Each pole of a heater's terminal needs one conductor that joins two outside wires to an internal lead carrying 3 A. Its chamber is 8.2 mm wide. With y back from the heater's nose and z up from its underside, the chamber runs from y 4.2 to 22.8 and z 8.2 to 30.5, and is filled from below. A latch opening, 3 x 1.2 mm, lies in front at z 8.6. Wires up to 1.8 mm thick enter 2.3 mm either side of the middle, with their tops at z 29.5, and must stop at y 22. A spring 0.6 mm thick presses them upward with some 13 N each from a foot at z 9, held by a 2 mm rivet at y 14. A lever's stem, 1.8 mm wide, comes down between the wires at y 14.8 to 19.1, and when pressed swings back to y 19.8 at z 29.5. At the rear, a 2.8 x 0.8 mm latching receptacle plugs on at z 26, up to y 31.4. The need is 40,000 a year.

One strip of half-hard brass, 0.8 mm thick and 7.8 mm wide, does every job here. It is stamped in a progressive die and tin-plated.

Bent into a C, it holds the spring's foot on its floor and the wires under its roof, so the clamping force closes within the metal instead of resting on plastic. The upright back stops the wire ends.

The receptacle's tab is cut from that back and bent out, which saves a joint. The window it leaves begins at z 27.4, just below the wires, so they still meet solid metal. The tab's 2.8 x 0.8 mm section carries 3 A at 1.4 A/mm², and a 1.2 mm hole near its end takes the receptacle's latch.

A notch in the roof, 2.4 mm wide and 5.2 mm long, clears the lever's stem. A small tang at the front snaps into the latch opening. Inside bend radii equal the thickness.

The model, in OpenSCAD:

```openscad
// Busbar. A C-frame that takes the spring's force itself; its back stops the wires.

$fn = 96;
eps = 0.01;

PLAY = 0.2;
GUIDE_END = 14.6;
TERMINAL_BACK = 24.2;
CHAMBER_BACK = 22.8;
TANG_W = 2.4;
TANG_L = 0.9;
// half-hard strip
BUS_T = 0.8;
BUS_R = 0.8;
BUS_W = 7.8;
BUS_FRONT = 4.3;
BUS_BACK = CHAMBER_BACK;
// inner faces of the busbar
BUS_FLOOR = 9;
BUS_ROOF = 29.5;
ROOF_FRONT = GUIDE_END + PLAY;
ROOF_NOTCH = 5.2;
ROOF_NOTCH_R = 0.4;
BUS_PATH = [[BUS_FRONT, BUS_FLOOR - BUS_T / 2], [BUS_BACK - BUS_T / 2, BUS_FLOOR - BUS_T / 2],
            [BUS_BACK - BUS_T / 2, BUS_ROOF + BUS_T / 2], [ROOF_FRONT, BUS_ROOF + BUS_T / 2]];
K_FACTOR = 0.43;
// 2.8 x 0.8 tab, IEC 61210
TAIL_W = 2.8;
TAIL_Z = 26;
TAIL_TO = TERMINAL_BACK + 7.2;
TAIL_GAP = 0.7;
TAIL_CHAMFER = 0.5;
// the receptacle latches in this hole
DETENT_D = 1.2;
DETENT_AT = 1.6;
TAIL_ROOT = TAIL_Z + BUS_T / 2 + BUS_R;
BUS_BEND = PI / 2 * (BUS_R + K_FACTOR * BUS_T);
TAIL_FLAT = BUS_BEND + TAIL_TO - BUS_BACK - BUS_R;
RIVET_Y = 14;
RIVET_HOLE = 2.1;
STEM_GAP = 2.4;

back = BUS_BACK - BUS_T / 2;
relief = TAIL_ROOT + PLAY;

function unit(v) = v / norm(v);
function left(v) = [-v.y, v.x];

// Line at a distance to the left of a path with square bends of the given radius.
function side(corners, radius, distance) =
    let (n = len(corners) - 1,
         u = [for (i = [0:n - 1]) unit(corners[i + 1] - corners[i])])
    [
        corners[0] + distance * left(u[0]),
        for (i = [1:n - 1])
            let (centre = corners[i] + radius * (u[i] - u[i - 1]),
                 r = radius - cross(u[i - 1], u[i]) * distance)
            for (a = [0:360 / $fn:90])
                centre + r * (sin(a) * u[i - 1] - cos(a) * u[i]),
        corners[n] + distance * left(u[n - 1])
    ];

// Bent strip whose middle runs through corners [y, z].
module strip(corners, thick, radius, wide) {
    one = side(corners, radius + thick / 2, thick / 2);
    other = side(corners, radius + thick / 2, -thick / 2);
    rotate([90, 0, 90])
        linear_extrude(wide, center = true)
            polygon(concat(one, [for (i = [len(other) - 1:-1:0]) other[i]]));
}

module frame() {
    window = PLAY + TAIL_FLAT + TAIL_GAP;
    difference() {
        union() {
            strip(BUS_PATH, BUS_T, BUS_R, BUS_W);
            translate([-TANG_W / 2, BUS_FRONT - TANG_L, BUS_FLOOR - BUS_T])
                cube([TANG_W, 2 * TANG_L, BUS_T]);
        }
        // clears the lever's stem
        translate([0, ROOF_FRONT, BUS_ROOF - eps])
            linear_extrude(BUS_T + 2 * eps)
                offset(r = ROOF_NOTCH_R)
                    square([STEM_GAP - 2 * ROOF_NOTCH_R, 2 * (ROOF_NOTCH - ROOF_NOTCH_R)], center = true);
        // the tab is cut from the back and bent out
        translate([-TAIL_W / 2 - TAIL_GAP, back - BUS_T / 2 - eps, relief - window])
            cube([TAIL_W + 2 * TAIL_GAP, BUS_T + 2 * eps, window]);
        translate([0, RIVET_Y, BUS_FLOOR - BUS_T - eps])
            cylinder(d = RIVET_HOLE, h = BUS_T + 2 * eps);
    }
}

module tail() {
    difference() {
        strip([[back, relief + eps], [back, TAIL_Z], [TAIL_TO, TAIL_Z]], BUS_T, BUS_R, TAIL_W);
        for (m = [0, 1])
            mirror([m, 0, 0])
                translate([TAIL_W / 2 - TAIL_CHAMFER, TAIL_TO, TAIL_Z - BUS_T / 2 - eps])
                    rotate([0, 0, -45])
                        translate([-TAIL_CHAMFER, 0, 0])
                            cube([3 * TAIL_CHAMFER, TAIL_CHAMFER, BUS_T + 2 * eps]);
        translate([0, TAIL_TO - DETENT_AT, TAIL_Z])
            cylinder(d = DETENT_D, h = BUS_T + 2 * eps, center = true);
    }
}

union() {
    frame();
    tail();
}
```
